Below the nose of a toy quadcopter, a cover must close the gap between head, arms and battery box, and hold a 3 mm lamp that looks forward. Taking x forward from the craft's centre and heights from the shells' seam, the head's lower edge runs from 13 mm high at x = 44 through 17.5 at x = 62 to 17.8 at the tip of the nose, x = 72.4; the battery box's front wall is at x = 33.4, down to -19 mm; and two posts for 1.7 mm screws stand at (28, ±6.5) with their tops at 4.4 mm, reached from above. It carries only handling loads, since the propeller guards reach farther forward, and must match its painted neighbours; 100,000 are used each year.

The load is small, so fit and appearance decide the shape. I use ABS, which paints well, in flat facets with a 1.1 mm wall. The edges keep 0.1 mm from the head's rim. Beside the battery box the cover can't close the gap alone: just under the arms its sides are 44 mm apart inside and the box is 38.8 mm wide, which leaves a slot of 2.6 mm to the rear on each side that narrows to nothing about 16 mm below the seam. A lip turned inward on the cover would lock it on the mould's core. I therefore ask the designer of the lower shell, which includes the box, for a web on each front corner of the box: 1 mm thick, flush with the front wall, standing out 3.1 mm under the arm and running out 18 mm below the seam. It reaches 0.5 mm behind the cover's rear edge, which stops 0.2 mm ahead of it. The shell's model still lacks these webs, and the slot stays open until it has them, so they must be added before its tool is made.

The fixing must not show. A tongue 18 mm wide and just under 1 mm thick at its end therefore runs back inside the craft and lies on the two posts, where the screws go in before the head closes over them.

The lamp sits in a round socket with a 3.1 mm bore at its seat, 7.8 mm above the seam. The bore widens by 2 degrees a side toward the nose. The lamp goes in from behind until its collar meets the seat, and is glued there, because the bore is 0.1 mm loose and nothing else keeps it from sliding back.

The piece is moulded along its length, because the shell, tongue and lamp socket all draw toward the nose. Only the two screw holes cross that direction, and one slide forms both. The grooves in the face are 0.3 mm deep, and all but the wide one are decorative.

The wide groove hides a sink mark. The tongue's draft makes it 1.65 mm thick where it meets the face, 1.5 times the wall where about 0.6 is usual, and in a plain face the sink would show through the paint. Square to the sloping face, the tongue's root lies behind a strip from 3.4 to 5.1 mm above the seam. The groove runs unbroken across the middle 36 mm of the face, from 3.2 to 5.4 mm, so that the sink lies hidden in its floor, where 0.8 mm of wall is left. The tongue is twice as thick as that, so the sink is deeper than it would be in a plain face.

CAD program (CadQuery, mm):

```python
"""Chin."""

import math
import cadquery as cq

WALL = 1
DRAFT = 1
CORE_DRAFT = 0.6
PLAY = 0.1
CLEAR_D = 1.9
HEAD_PLAN = ((73.5, 0), (64, 17.5), (44, 25.2), (30, 29), (2, 27.6), (-20, 23.4), (-35, 18), (-40.8, 11))
NOSE_RIM = ((44, 13), (62, 17.5), (80, 18))  # the head's lower edge ahead of the arms, drawn on past the nose
CHIN_EDGE = ((33.6, -25), (33.6, -7.7), (34.9, -7.6), (37.9, -5.9), (40.2, -4), (41.7, -2), (42.4, -PLAY))  # against the bay and the arms
CHIN_FACETS = (((57.7, 0, 0), (1, 0.52, -0.84)), ((44, 25.2, 0), (0.385, 1, 0.056)), ((44, 25, 0), (0.05, 1, -0.31)), ((33.5, 0, -19), (0.25, 0, -1)))
GRILLE_Z, GRILLE_Y, GRILLE_H, GRILLE_DEPTH = (9.4, 6.6), (3.5, 18), 0.9, 0.3
SINK_GROOVE = (3.2, 5.4)  # z from, to; unbroken across the middle of the face, it hides the sink from the tongue's root
JAW_GROOVE = (15.4, -10.6, -16.4)  # y, from, to
EYE_Z, EYE_SEAT, EYE_D = 7.8, 58.6, 3  # seat of a 3 mm LED
CHIN_SCREWS = ((28, 6.5), (28, -6.5))
TONGUE_Z, TONGUE_W = 4.4, 18


def slope(degrees):
    return math.tan(math.radians(degrees))


def eye_cone(d, length, draft):
    """A boss or core pin along X: d across at the eye's seat, and wider toward the front by its draft."""
    cone = cq.Solid.makeCone(
        d / 2, d / 2 + length * slope(draft), length, cq.Vector(EYE_SEAT, 0, EYE_Z), cq.Vector(1, 0, 0)
    )
    return cq.Workplane(obj=cone)


def across(outline, half=40):
    """An outline in the XZ plane, drawn out to both sides."""
    return cq.Workplane("XZ").polyline(outline).close().extrude(half, both=True)


def facetted(facets, inset=0, size=700):
    """The solid behind planes (point, outward normal) and their mirror images across XZ."""
    solid = cq.Workplane("XY").box(size, size, size)
    for (x, y, z), (a, b, c) in facets:
        for side in (1, -1) if b else (1,):
            plane = cq.Plane(origin=(x, side * y, z), normal=(a, side * b, c))
            outside = cq.Workplane(plane).workplane(offset=-inset).rect(3 * size, 3 * size).extrude(2 * size)
            solid = solid.cut(outside)
    return solid


def chin_side():
    rim = [(x + PLAY, z - PLAY) for x, z in NOSE_RIM]
    return [*CHIN_EDGE, (rim[0][0], -PLAY), *rim, (rim[-1][0], CHIN_EDGE[0][1])]


def make_chin():
    tongue_end = CHIN_SCREWS[0][0] - 2.8
    tongue_length = HEAD_PLAN[1][0] + 2 - tongue_end
    grown = 2 * tongue_length * slope(CORE_DRAFT)
    fittings = (
        cq.Workplane("YZ", origin=(tongue_end, 0, TONGUE_Z + WALL / 2))
        .rect(TONGUE_W, WALL - 0.08)
        .workplane(offset=tongue_length)
        .rect(TONGUE_W + grown, WALL - 0.08 + grown)
        .loft(ruled=True)
        .union(eye_cone(EYE_D + 2.2, 10, DRAFT))
        .intersect(facetted(CHIN_FACETS, WALL / 2))
    )
    grille = (
        cq.Workplane("XY")
        .pushPoints([(60, side * sum(GRILLE_Y) / 2, z) for z in GRILLE_Z for side in (1, -1)])
        .box(30, GRILLE_Y[1] - GRILLE_Y[0], GRILLE_H)
    )
    sink_groove = cq.Workplane("XY", origin=(60, 0, sum(SINK_GROOVE) / 2)).box(
        30, 2 * GRILLE_Y[1], SINK_GROOVE[1] - SINK_GROOVE[0]
    )
    jaw_grooves = (
        cq.Workplane("XY")
        .pushPoints([(45, side * JAW_GROOVE[0], sum(JAW_GROOVE[1:]) / 2) for side in (1, -1)])
        .box(30, GRILLE_H, JAW_GROOVE[1] - JAW_GROOVE[2])
    )
    grille = grille.union(sink_groove).union(jaw_grooves).cut(facetted(CHIN_FACETS, GRILLE_DEPTH))
    screws = cq.Workplane("XY").pushPoints(CHIN_SCREWS).circle(CLEAR_D / 2).extrude(8)
    return (
        across(chin_side())
        .intersect(facetted(CHIN_FACETS))
        .cut(facetted(CHIN_FACETS, WALL + 0.1))
        .cut(grille)
        .union(fittings)
        .cut(eye_cone(EYE_D + PLAY, 12, 2))
        .cut(screws)
    )


result = make_chin()
```
